- Winds the chain of a pull-chain lamp switch back onto its pulley after every pull.
- The pulley swings 115°. Torque wanted: at least 16 N·mm at rest, at most 80 N·mm at the end of the swing.
- Heights from the pulley's upper face. The spring sits round a 6.6 mm hub, under a roof at 6.75. Above 1.85 the room is 9.5 mm across; below that it is 20 mm.
- Moving end: a lug on the pulley, 2.7 mm wide, at 7.7 mm radius, next to the pulley's face.
- Fixed end: a slot in the housing near the roof, tangential, about 4 mm from the axis and 6 mm long.
- Seen from the roof, a pull turns the pulley anticlockwise, and angles run that way. At rest the lug reaches from 198° to 228°, between the centres of its round ends. The slot starts at 150° and runs off clockwise.
- The spring can be wound by some 40° when it is fitted; the lug's stop then holds it.
- 10,000 pulls, warm and dry. 500,000 a year.

Torque about a hub, with little height, calls for a torsion coil. I use 0.8 mm spring wire at 8.4 mm mean diameter with 5.99 turns. The rate is 206,000 × 0.8⁴ / (64 × 8.4 × 5.99) = 26.2 N·mm/rad. A preload of 42° gives 19 N·mm at rest, and 157° gives 72 N·mm at the end. With 0.7 mm wire the rest torque would fall to 11 N·mm.

Bending stress at the end is 32 × 72 / (π × 0.8³) = about 1,400 MPa, so the wire must be of high-strength spring grade, stress-relieved after coiling. Life is to be tested.

The coil is left-handed, so a pull winds it tighter, away from the room's wall. Its inside is then still 7.0 mm or more, clear of the 6.6 mm hub. A pitch of 0.9 mm makes it 6.2 mm high under the 6.75 mm roof. Both legs are straight: 6.5 mm to the lug, 5.5 mm in the slot.

The program draws the spring as coiled, 42° short of its shape at rest. Coiled with the 6.11 turns that it has at rest, it would have no preload, and give nothing there and only 52 N·mm at the end. Winding it by 42° as it is fitted brings both legs into place.

CAD program (FreeCAD, mm):

```python
"""Return spring, drawn as coiled, not as it sits at rest.

z = 0 is the middle of the wire at the coil's lower end, 0.6 mm above the pulley's upper face.
+x runs through that end, which lies at the angle SPRING_AT in the housing once the spring is wound by PRELOAD.
"""

import FreeCAD as App
import Part
from FreeCAD import Vector
from math import acos, degrees

NEUTRAL = 150
PULLEY_AT = 198
STOP_R = 7.7
STOP_D = 2.7
STOP_ARC = 30
WIRE = 0.8
COIL_R = 4.2
COIL_PITCH = 0.9
LOW_LEG = 6.5
TOP_LEG = 5.5
PRELOAD = 42  # degrees, wound on when the spring is fitted
SPRING_AT = PULLEY_AT + STOP_ARC - degrees(acos((COIL_R + WIRE / 2 + STOP_D / 2) / STOP_R))
COILS = 6 + (SPRING_AT - PRELOAD - NEUTRAL) / 360

coil = Part.makeHelix(COIL_PITCH, COILS * COIL_PITCH, COIL_R, 0, True).Edges[0]
low, top = coil.firstVertex().Point, coil.lastVertex().Point
low_dir, top_dir = coil.tangentAt(coil.FirstParameter), coil.tangentAt(coil.LastParameter)
leg_end = low - low_dir * LOW_LEG

path = Part.Wire(
    [
        Part.LineSegment(leg_end, low).toShape(),
        coil,
        Part.LineSegment(top, top + top_dir * TOP_LEG).toShape(),
    ]
)

profile = Part.Wire([Part.Circle(leg_end, low_dir, WIRE / 2).toShape()])
spring = path.makePipeShell([profile], True, False)

result = spring
Part.show(result)
```
